Chips leave a steel cone through a round mouth of 297 mm inside diameter, in 1.5 mm sheet, and fall through a flexible hose into a drum. This part continues the mouth downward and gives the hose its seat: the hose is made for a 300 mm spigot wrapped in foam tape 25 mm wide, and a two-wire clamp 19 mm wide grips it there. It sees wood chips, 1.7 kPa of suction and the small tug of the hose as the drum's lid goes up and down; yearly need is 2,000.

Both diameters follow from the neighbours: 300 mm outside for the hose, 297 mm inside to run on from the cone without a ledge where chips could catch. The 1.5 mm wall between them matches the cone's sheet, so the two edges butt and weld evenly.

The free choice is the length. I make it 42.5 mm. That takes the 25 mm tape with room to spare at both ends, and lets the clamp sit about 14 mm clear of the weld.

It is a plain strip of DC01, laser-cut, rolled and seam-welded, then welded to the cone and powder-coated with it. A bead to hold the hose would cost another operation, and the clamp on its tape already grips against a light pull.

CAD program (build123d, mm):

```python
"""Cone collar."""

import math
from build123d import *

BARREL_R = 250
BARREL_Z = 1273
SHEET = 1.5
FOAM_SET = 2
COLLAR_R, CONE_Z, CONE_KNEE_Z = 150, 960, 1003
CONE_TOP, NECK_R = BARREL_Z - FOAM_SET, COLLAR_R - SHEET
CONE_FLARE = math.atan2(BARREL_R - COLLAR_R, CONE_TOP - CONE_KNEE_Z)
NECK_H = CONE_KNEE_Z - CONE_Z - SHEET * math.sin(CONE_FLARE)
outside = 2 * COLLAR_R
bore = 2 * NECK_R
h = NECK_H

with BuildPart() as part:
    with BuildSketch():
        Circle(outside / 2)
        Circle(bore / 2, mode=Mode.SUBTRACT)
    extrude(amount=h)

result = part.part
```
